- Two square floats lie side by side along an underwater vehicle. They are bedded in sealant, and a truss covers the lower edge of their ends. This part is the last stop for both at one end.
- Datum: midway between the floats, z above the vehicle's feet.
- Floats: 70 mm square, centres at x ±37.25, z 280. Each end has a rim with rounded edges round a 44 mm square recess.
- Fixings: M3 screws at x 0, z 248 and x 0, z 319. Their seats lie in one plane, 3.25 mm beyond the floats' ends.
- Load: each float weighs 0.7 kg, so a 5 g knock pushes with 35 N a float.
- It stands in the open, in fresh and brackish water.
- Four to a vehicle, 80 a year.

One keeper across the gap can catch both floats. At 31 mm wide it reaches 13 mm over each, as far as the edge of the recess.

It is a flat lattice, laser cut from 3 mm 6061-T6: two upright bars 4 mm wide, a bar across each end, and crossed diagonals of 3.5 mm. Bosses of 10 mm surround the two screws.

If nothing else holds them in a knock, the floats push with 70 N between screws 71 mm apart. Taken as a central load, that bends the keeper with 70 × 71 / 4 = 1,240 N·mm. The two uprights alone offer 12 mm³, so they see about 104 MPa against a yield of 240. The diagonals add to that.

The outline is symmetrical from left to right, so the keeper fits either side of the vehicle.

CAD program (CadQuery, mm):

```python
"""Float keeper, drawn flat: x is the brief's x, y is the brief's z, and z runs from the screws' seats away from the floats."""

import math
import cadquery as cq

M3_CLEAR = 3.4
T = 3  # thickness of the plate
TRUSS_BAR = 4
KEEPER_W, KEEPER_Z = 31, (248, 319)  # its two screws

x, (low, high) = (KEEPER_W - TRUSS_BAR) / 2, KEEPER_Z
width, height = 2 * x, high + 2 - low  # between the centre lines of the frame's bars
middle = (0, low + height / 2)
screws = [(0, z) for z in KEEPER_Z]

bosses = cq.Workplane("XY").pushPoints(screws).circle(5).extrude(T)

# The lattice's windows, with their sharp corners rounded
windows = (
    cq.Workplane("XY")
    .center(*middle)
    .rect(width - TRUSS_BAR, height - TRUSS_BAR)
    .extrude(T)
)
brace_width = TRUSS_BAR - 0.5
brace_length = math.hypot(width, height) + brace_width
brace_angle = math.degrees(math.atan2(height, width))
for angle in (brace_angle, -brace_angle):
    brace = (
        cq.Workplane("XY")
        .center(*middle)
        .slot2D(brace_length, brace_width, angle)
        .extrude(T)
    )
    windows = windows.cut(brace)
windows = windows.cut(bosses).edges("|Z").fillet(0.6)

keeper = (
    cq.Workplane("XY")
    .center(*middle)
    .rect(width + TRUSS_BAR, height + TRUSS_BAR)
    .extrude(T)
    .edges("|Z")
    .fillet(TRUSS_BAR / 2)
    .union(bosses)
    .cut(windows)
    .cut(cq.Workplane("XY").pushPoints(screws).circle(M3_CLEAR / 2).extrude(T))
)

result = keeper
```
